The pilot reads a quadcopter's state from a light in its underside, and this part lets that light out. Measure from the inner face of the shell's floor, on the axis of a round hole, 9.9 mm across, in that floor. The floor is 1.5 mm thick. A circuit board lies parallel to it with its lower face 9.0 mm above the datum, and its lights shine down along the axis. The board is screwed down after this part is in place. Round the hole there is room 13.8 mm across. The light should be visible from the side as well as from below. Expect dust, grass and the odd finger, but no load beyond that. We build 30,000 aircraft a year with one window each, and the bench should spend no glue or screw on it.

Clear polycarbonate survives knocks from below that would crack acrylic, and it moulds in a simple two-plate tool that parts under the flange.

The part drops into the hole from inside. A 9.6 mm spigot leaves 0.15 mm a side, and a flange 12.5 mm across and 1.2 mm thick stops it from falling through. From the flange a tube rises to the board, 9.0 mm above the floor, which holds the window in without glue or screws. That contact is nominally without play, so the tube's height must be checked on the first mouldings.

The tube's wall is 1.1 mm at the top and thickens slightly downward, for draft.

Below, the window ends in a dome that stands 2.4 mm proud of the shell, so that light leaves sideways too. The dome is 1.3 mm thick in the middle, close to the tube's wall, which helps it to cool evenly and stay clear.

The model, in CadQuery:

```python
"""Status window."""

import cadquery as cq

WALL = 1.5
STATUS_PAD = (16.8, -14)
STATUS_WINDOW = 9.6
STATUS_Z = -3.5


def make_status_window():
    """A domed cap, its flange's lower face at z = 0; its tube reaches up to the board that holds it in."""
    r, top = STATUS_WINDOW / 2, STATUS_Z - STATUS_PAD[1] - WALL
    return (
        cq.Workplane("XZ")
        .moveTo(r - 0.1, -WALL)
        .bezier([(r * 0.6, -WALL - 2.4), (0, -WALL - 2.4)], includeCurrent=True)
        .lineTo(0, -WALL - 1.1)
        .bezier([(r * 0.45, -WALL - 1.1), (r - 1.3, -WALL + 0.5)], includeCurrent=True)
        .lineTo(r - 1.1, top)
        .lineTo(r, top)
        .lineTo(r + 0.15, 1.2)
        .lineTo(r + 1.4, 1.2)
        .lineTo(r + 1.45, 0)
        .lineTo(r, 0)
        .close()
        .revolve(360, (0, 0, 0), (0, 1, 0))
    )


result = make_status_window()
```
